Each rotor motor of a drone sits on a saddle over a round arm, and this part closes the saddle from the other side. Datum is the arm's axis; the arm is 40 mm in diameter. The saddle's flat underside lies level with that axis. Four M6 screws on a 52 mm square come through from this part's outer side, pass the saddle and enter the motor's threads, which start 24 mm beyond the axis and are 9 mm deep. Tightening them must grip the arm. The rotor pulls the saddle away from the arm with up to 360 N, so that force passes through this part. An identical unit faces it on a second arm 88 mm away, so stay within 42 mm of the axis, and within the motor's 106 mm circle. Needed: 160 a year.

To grip, the cap must never touch the saddle, so its flat face stops 0.5 mm short of the arm's axis and the screws close on the arm alone.

It is a disc 92 mm across that ends 24 mm from the axis, with a 40 mm half-round seat, which leaves 4 mm of metal under the arm. Lift bends that floor with at most 180 N x 26 mm; over 92 x 4 mm of section this is 19 MPa. The screws' tension bends it far more. At 3 N m each screw pulls with about 2.5 kN, so the two on a side bend the floor with up to 5 kN x 26 mm, if the arm bears along the middle of the seat alone. There the walls of the boss on the back stiffen the floor to a section modulus of about 800 mm3, so screws and lift together make under 170 MPa; 6061-T6 yields at 240 MPa. The 10 N m usual for M6 could bring 540 MPa, so tighten these screws to 3 N m, with threadlocker. Their 10 kN is still 28 times the lift.

The screw heads sink 6.5 mm into 11 mm counterbores. An M6 x 50 then reaches 8.5 mm into the motor's thread without bottoming, and no head stands proud. The holes pass the arm's seat with 2.7 mm of metal between.

A hollow round boss, 56 mm outside and 44 mm inside, rises 13 mm from the back and ends 37 mm from the axis, inside the limit. It is milled from 6061-T6 plate, first the seat, then the boss side.

The model, in FreeCAD:

```python
"""Mount cap."""

import FreeCAD as App
import Part
from FreeCAD import Vector

CLEAR = {3: 3.4, 4: 4.5, 5: 5.5, 6: 6.6, 8: 9}  # ISO 273 medium
ARM_D = 40
MOUNT_R = 46
CLAMP_GAP = 0.5
CAP_T, CAP_BOSS_R, CAP_BOSS_H, CAP_RECESS_R, CAP_SINK, CAP_SINK_D, CAP_EDGE = 24, 28, 13, 22, 6.5, 11, 2
MOTOR_SCREWS = 52


def grid(x, y):
    return [(a * x / 2, b * y / 2) for a in (-1, 1) for b in (-1, 1)]


def holes(points, z, d, depth, way=1):
    """Holes from the face at z, which looks up (way 1) or down (way -1)."""
    base = z - depth if way > 0 else z
    return [Part.makeCylinder(d / 2, depth, Vector(x, y, base)) for x, y in points]


MOTOR_HOLES = grid(MOTOR_SCREWS, MOTOR_SCREWS)


def make_mount_cap():
    """Closes the saddle round the arm; the motor's four screws draw it up."""
    end = -CAP_T - CAP_BOSS_H
    points = [
        (0, -CLAMP_GAP),
        (MOUNT_R, -CLAMP_GAP),
        (MOUNT_R, -CAP_T + CAP_EDGE),
        (MOUNT_R - CAP_EDGE, -CAP_T),
        (CAP_BOSS_R, -CAP_T),
        (CAP_BOSS_R, end + CAP_EDGE),
        (CAP_BOSS_R - CAP_EDGE, end),
        (0, end),
    ]
    profile = Part.makePolygon([Vector(x, 0, z) for x, z in points + points[:1]])
    cap = Part.Face(profile).revolve(Vector(0, 0, 0), Vector(0, 0, 1), 360)
    cap = cap.cut(Part.makeCylinder(ARM_D / 2, 3 * MOUNT_R, Vector(-1.5 * MOUNT_R, 0, 0), Vector(1, 0, 0)))
    cap = cap.cut(holes([(0, 0)], end, 2 * CAP_RECESS_R, CAP_BOSS_H, -1))
    cap = cap.cut(holes(MOTOR_HOLES, 0, CLEAR[6], CAP_T))
    cap = cap.cut(holes(MOTOR_HOLES, -CAP_T, CAP_SINK_D, CAP_SINK, -1))
    return cap


result = make_mount_cap()
Part.show(result)
```
